- Upper pivot of a robot fish's tail joint. It passes the motor's torque from a gear to the fork behind, and leads run through it from one dry room to the next.
- Datum: the gear's lower face; heights upward.
- Gear: 8 mm bore, 0 to 12.5, M3 set screw at 9.25, from the fish's right.
- Running bush and seal of the link ahead: 8 mm, from 13 to 26.
- Fork bore: 9 mm from 26 to 34.4, then 10 mm. Water stands above and below; a lead channel 5 mm high meets the bore from behind at 39.9.
- The fork has holes for a 3 mm cross pin at 46.4, which runs from side to side, square to the channel. The well above is open to a screwdriver.
- Leads: a 3.1 mm bundle in a lining of 5.1 mm outside.
- Torque 0.95 N m peak, swing ±35°, water at 2 m.
- Four a year.

The tube runs in a wet seal, so it is turned from stainless 316. It steps up from 8 to 9 and 10 mm, as the fork's bore does. The lower O-ring therefore never drags over the cross hole or the channel, and the upper shoulder stops the tube with its cross hole at the pin's height. A slot in the top turns it into line.

Two O-ring grooves, at 29.9 and 51.9 mm, shut the lead window and the pin off from the water. Both rings are squeezed by 23 %.

The 5 mm bore grips the lining and ends blind above the window, which is 4.8 mm wide and faces the channel.

The window is the weakest section. As an open ring with a 2.5 mm wall it sees about 25 MPa at 0.95 N m, far under the steel's yield. A short flat takes the set screw, and its rounded ends let the running O-ring slide over it.

CAD program (build123d, mm):

```python
"""Pivot tube. Carries the driven gear; the leads run up its bore and out of the window at the back. Its shoulder stops it at the height of its cross pin.
Heights here are the whole fish's: the gear's lower face lies at z = 108.1. The back is -x, and the fish's right is -y."""

import math
from build123d import *

TONGUE_HIGH = 133
LUG_GAP = 1.1
LUG_HIGH = TONGUE_HIGH + LUG_GAP
PIVOT_D, PIVOT_SEAT, PIVOT_BORE, PIVOT_FLAT = 8, 10, 5, 3.4
RUN = 0.06
SLIP = 0.03
TUBE_NECK = 9
NECK_Z = 142.5
TUBE_TOP = 164.5
TUBE_RINGS, GROOVE_W = [(138, 7, 7, 1.3), (160, 7.7, 7.5, 1.5)], 2  # height and diameter of the groove; bore and cord of the ring
WINDOW_Z, WINDOW_W, WINDOW_SILL = 148, 4.8, 143.6
DRIVER_SLOT = (1.5, 1.5)  # in line with the cross hole, to turn a pivot to its pin
RUN_OUT = 4  # radius at the ends of a flat, over which an O-ring slides
CROSS_PINS = {"tube": 154.5, "shaft": 142, "pin": 46}
CROSS_D = 3
STANDARD = dict(length=40.4, width=20, ears=54.5, holes=[(x, y) for x in (14.65, -34.85) for y in (-5, 5)], hole=3.4, up=10, down=26.7, near=10.1, collar=13, cover=(-8, 10), collar_top=11.6, spline=5.9, teeth=25, tip=15.4, screw=3)
MICRO = dict(length=22.8, width=12.2, ears=32.3, holes=[(8.6, 0), (-19.2, 0)], hole=2.2, up=6.8, down=15.9, near=6.1, collar=11.6, cover=(-6.6, 5.6), collar_top=10.8, spline=4.8, teeth=21, tip=13.8, screw=2)
FACE = 6
EARS_Z, GEAR_LIFT = 96, 0.5
GEAR_Z = EARS_Z + STANDARD["collar_top"] + GEAR_LIFT
HUB, FIN_HUB = (15, 6.5), (12, 6)  # diameter, length
TRAY_Y = 3  # half its thickness
FIN_GEAR_Y = TRAY_Y + MICRO["collar_top"] + GEAR_LIFT


def box(x0, z0, x1, z1, r=3.5):
    return [(x0, z0, r), (x1, z0, r), (x1, z1, r), (x0, z1, r)]


def corners(points):
    """For each corner (x, y, radius) of a polygon: where its arc starts, its middle, and where it ends."""
    out = []
    for k, (x, y, r) in enumerate(points):
        here = Vector(x, y)
        back, on = ((Vector(*points[i][:2]) - here).normalized() for i in (k - 1, (k + 1) % len(points)))
        half = math.radians(back.get_angle(on)) / 2
        out.append((here + back * (r / math.tan(half)), here + (back + on).normalized() * (r / math.sin(half) - r), here + on * (r / math.tan(half))))
    return out


def outline(points):
    """A face from a polygon with rounded corners (x, y, radius)."""
    arcs = corners(points)
    edges = []
    for (a, b, c), (after, _, _) in zip(arcs, arcs[1:] + arcs[:1]):
        if (c - a).length > 1e-6:
            edges.append(Edge.make_three_point_arc(a, b, c))
        if (after - c).length > 1e-6:
            edges.append(Edge.make_line(c, after))
    face = Face(Wire(edges))
    return face if face.normal_at().Z > 0 else -face


def outward(side, x, y, z):
    """A place at (x, y, z) whose own z points to the left (1) or the right (-1)."""
    return Pos(x, y, z) * Rot(-90 * side, 0, 0)


def drill(d, depth):
    """A flat-ended hole down from each of the current places."""
    Cylinder(d / 2, depth, align=(Align.CENTER, Align.CENTER, Align.MAX), mode=Mode.SUBTRACT)


def turned(profile):
    """A solid of revolution about z, from its half section (radius, z)."""
    with BuildPart() as part:
        with BuildSketch(Plane.XZ):
            Polygon(*profile, align=None)
        revolve(axis=Axis.Z)
    return part.part


BREAK, CHAMFER = 0.3, 0.5  # lead-ins of bores and bushes; ends of shafts


def flat(at, z0, z1):
    """A flat on the -y side of a shaft, with rounded ends."""
    extrude(Plane.YZ * outline(box(-at - 3 * RUN_OUT, z0 - RUN_OUT, -at, z1 + RUN_OUT, RUN_OUT)), amount=6, both=True, mode=Mode.SUBTRACT)


def driver_slot(end):
    with Locations(end):
        Box(DRIVER_SLOT[0], 12, 2 * DRIVER_SLOT[1], mode=Mode.SUBTRACT)


def cross_hole(d, z):
    with Locations(outward(-1, 0, -10, z)):
        drill(d, 20)


SET_Z, FIN_SET_Y, FLAT_L = GEAR_Z + FACE + HUB[1] / 2, FIN_GEAR_Y - FIN_HUB[1] / 2, 4  # the set screws
PIVOT_FLAT_Z, SHAFT_FLAT_Z = ((at - FLAT_L / 2, at + FLAT_L / 2) for at in (SET_Z, FIN_SET_Y))
CROSS_HOLE = CROSS_D + 0.02
TUBE_STEP, TUBE_BORE_TOP = LUG_HIGH + 0.2, WINDOW_Z + PIVOT_BORE / 2
WINDOW = box(-WINDOW_W / 2, WINDOW_SILL, WINDOW_W / 2, WINDOW_Z + WINDOW_W / 2, WINDOW_W / 2)

r, neck, head = (PIVOT_D - RUN) / 2, (TUBE_NECK - SLIP) / 2, (PIVOT_SEAT - SLIP) / 2
lower, upper = ([(seat, z - GROOVE_W / 2), (d / 2, z - GROOVE_W / 2), (d / 2, z + GROOVE_W / 2), (seat, z + GROOVE_W / 2)] for seat, (z, d, *_) in zip((neck, head), TUBE_RINGS))
blank = turned([(PIVOT_BORE / 2 + BREAK, GEAR_Z), (r - CHAMFER, GEAR_Z), (r, GEAR_Z + CHAMFER), (r, TUBE_STEP), (neck, TUBE_STEP + neck - r), *lower, (neck, NECK_Z + neck - head), (head, NECK_Z), *upper,
                (head, TUBE_TOP - CHAMFER), (head - CHAMFER, TUBE_TOP), (0, TUBE_TOP), (0, TUBE_BORE_TOP + 0.3 * PIVOT_BORE), (PIVOT_BORE / 2, TUBE_BORE_TOP), (PIVOT_BORE / 2, GEAR_Z + BREAK)])
with BuildPart() as tube:
    add(blank)
    flat(PIVOT_FLAT, *PIVOT_FLAT_Z)
    cross_hole(CROSS_HOLE, CROSS_PINS["tube"])
    extrude(Plane.YZ * outline(WINDOW), amount=-10, mode=Mode.SUBTRACT)
    driver_slot((0, 0, TUBE_TOP))

result = tube.part
```
